The horn passes a servo's torque, 1.4 N m at stall, from its shaft to a bolted bracket, and must always go back on at the same angle. Heights count from the case's front face: the bracket seats at +2 mm on four M2 threads, in inserts 3 mm across and 3.5 mm long, and four 1.7 mm holes in turn on a 16 mm circle, round an 8 mm hub that ends at +3.9 mm. Below, the horn turns in a 21.3 mm recess with its floor at −1.8 mm, on a shaft that ends at +1.2 mm with a 20-pitch spline, 7.6 over 6.9 mm, one gap filled; a 2.6 mm screw with a head 4.8 × 1.1 mm holds it on. Yearly need: 100,000, indoors.

The insert's length sets the disc at 3.5 mm thick. It sinks 1.5 mm into the recess and stays 0.3 mm off the floor. At 20.5 mm across it clears the recess by 0.4 mm all round and leaves 0.75 mm of rim outside the inserts.

PA6-GF30 is moulded, with the spline socket in the core. At stall the spline carries 1,400 / 3.6 = 390 N on 19 flanks, each about 0.35 × 2.3 mm, or some 25 MPa. The socket copies the filled gap, so only one position fits, and a tick on the rim above it marks zero.

The screw carries no torque. It clamps a 1.5 mm roof on the shaft's end, and its head lies 0.1 mm below the hub's top, clear of the bracket. A short cone at the socket's mouth leads the spline in.

The model, in FreeCAD:

```python
"""Horn, on its own axis. z counts from the case's back face, so the front face, the brief's datum, lies at z = DEPTH."""

import math
import FreeCAD as App
import Part
from FreeCAD import Vector

DEPTH = 34

HORN_SCREW_HEAD_H, HORN_SCREW_CLEARANCE = 1.1, 2.8
TICK_WIDTH, TICK_DEPTH, TICK_LENGTH, TICK_PAIR = 0.35, 0.25, 0.7, 2
DISC_D, DISC_T, DISC_PROUD, DISC_CHAMFER = 20.5, 3.5, 2, 0.2
HOLE_CIRCLE = 16
PLAIN_HOLE_D = 1.7
INSERT_D = 3
HUB_D, HUB_PROUD, HUB_SPOT_D = 8, 3.9, 5.1
DIMPLE_CIRCLE, DIMPLE_D, DIMPLE_DEPTH, PIP_D = 10.8, 1.5, 0.3, 0.7
HORN_TOP = DEPTH + DISC_PROUD
HORN_BASE = HORN_TOP - DISC_T
HORN_SEAT = DEPTH + HUB_PROUD - HORN_SCREW_HEAD_H - 0.1
SPLINE_TEETH, SPLINE_D, SPLINE_ROOT_D, SPLINE_LENGTH, SPLINE_PLAY = 20, 7.6, 6.9, 2.7, 0.04


def toward(point, radius, angle):
    return point + Vector(radius * math.cos(math.radians(angle)), radius * math.sin(math.radians(angle)), 0)


def spline_outline(z, play=0.0):
    """The gap on y is left out: the teeth beside it run together into the master tooth."""
    step = 360 / SPLINE_TEETH
    gap = [(SPLINE_D, -0.34), (SPLINE_ROOT_D, -0.14), (SPLINE_ROOT_D, 0.14), (SPLINE_D, 0.34)]
    corners = [toward(Vector(0, 0, z), (d + play) / 2, 90 + (k + part) * step) for k in range(SPLINE_TEETH) for d, part in gap if k or d == SPLINE_D]
    return Part.Face(Part.makePolygon(corners + corners[:1]))


def bolt_disc(base):
    """The horn's disc with its eight holes; an insert lies on y."""
    center = Vector(0, 0, base)
    disc = Part.makeCylinder(DISC_D / 2, DISC_T, center)
    disc = disc.makeChamfer(DISC_CHAMFER, [e for e in disc.Edges if isinstance(e.Curve, Part.Circle)])
    holes = []
    for angle in (0, 90, 180, 270):
        holes.append(Part.makeCylinder(INSERT_D / 2, DISC_T, toward(center, HOLE_CIRCLE / 2, angle)))
        holes.append(Part.makeCylinder(PLAIN_HOLE_D / 2, DISC_T, toward(center, HOLE_CIRCLE / 2, angle + 45)))
    return disc.cut(holes)


hub_top = DEPTH + HUB_PROUD
horn = bolt_disc(HORN_BASE)
horn = horn.fuse(Part.makeCylinder(HUB_D / 2, HUB_PROUD - DISC_PROUD, Vector(0, 0, HORN_TOP))).removeSplitter()
horn = horn.makeFillet(0.35, [e for e in horn.Edges if e.CenterOfMass.z > hub_top - 0.01])
horn = horn.cut(Part.makeCylinder(HORN_SCREW_CLEARANCE / 2, hub_top - HORN_BASE, Vector(0, 0, HORN_BASE)))
horn = horn.cut(Part.makeCylinder(HUB_SPOT_D / 2, hub_top - HORN_SEAT, Vector(0, 0, HORN_SEAT)))

# Spline socket with its lead-in; the screw clamps its roof on the shaft's end
horn = horn.cut(spline_outline(HORN_BASE, SPLINE_PLAY).extrude(Vector(0, 0, SPLINE_LENGTH)))
horn = horn.cut(Part.makeCone(SPLINE_D / 2 + 0.1, SPLINE_ROOT_D / 2 - 0.05, 0.4, Vector(0, 0, HORN_BASE)))

# Three dimples, the zero tick and the pair of ticks at half a turn
for angle in (90, 210, 330):
    point = toward(Vector(0, 0, HORN_TOP - DIMPLE_DEPTH), DIMPLE_CIRCLE / 2, angle)
    dimple = Part.makeCylinder(DIMPLE_D / 2, DIMPLE_DEPTH, point)
    pip = Part.makeCylinder(PIP_D / 2, DIMPLE_DEPTH, point)
    horn = horn.cut(dimple.cut(pip))
for x, y in ((0, DISC_D / 2), (TICK_PAIR / 2, -DISC_D / 2), (-TICK_PAIR / 2, -DISC_D / 2)):
    length = TICK_LENGTH + 0.2
    corner = Vector(x - TICK_WIDTH / 2, y - length / 2, HORN_TOP - TICK_DEPTH)
    horn = horn.cut(Part.makeBox(TICK_WIDTH, length, 2 * TICK_DEPTH, corner))

result = horn.removeSplitter()
Part.show(result)
```
